- Keeps dust out of a 2 mm grease hole on top of a bearing housing, and comes off for greasing.
- Housing top: flat, 30 mm along x and 70 across y. Measure x from the end plate that stands against the housing and rises above it.
- The grease hole is at x = 3, y = 0.
- M3 threads, 8 deep, at x = 15, y = ±22.
- A fixture may pass overhead, 9 mm above the housing top; screw heads count.
- No load. Indoors, dry, light dust.
- 600 a year.

A flat piece of sheet does this job. I use 2 mm 5052-H32 aluminium, laser-cut, tumbled to take the edge off, and anodised to match its surroundings. With low button heads on top it rises under 4 mm of the 9 available.

The outline is 29 x 70 mm with 1 mm corners. It stops 1 mm short of the end plate, so it drops in without rubbing, and still laps the grease hole by 1 mm on that side. At the other end it finishes flush with the housing.

Two 3.4 mm clearance holes are the only features. There is no gasket and no locating edge: the hole is small, the air is dry, and the screws place the lid closely enough.

The model, in FreeCAD:

```python
"""Lid."""

import FreeCAD as App
import Part
from FreeCAD import Vector

CLEAR = {3: 3.4, 4: 4.5, 5: 5.5, 6: 6.6}
HOUSING_L = 30
BODY_W = 70
LID_L, LID_T = 29, 2
LID_HOLES = [(HOUSING_L / 2, side * 22) for side in (1, -1)]


lid = Part.makeBox(LID_L, BODY_W, LID_T, Vector(HOUSING_L - LID_L, -BODY_W / 2, 0))
upright = [
    e for e in lid.Edges
    if abs(e.Vertexes[0].Z - e.Vertexes[-1].Z) > LID_T / 2
]
lid = lid.makeFillet(1, upright)

holes = [
    Part.makeCylinder(CLEAR[3] / 2, LID_T, Vector(x, y, 0))
    for x, y in LID_HOLES
]

result = lid.cut(holes)
Part.show(result)
```
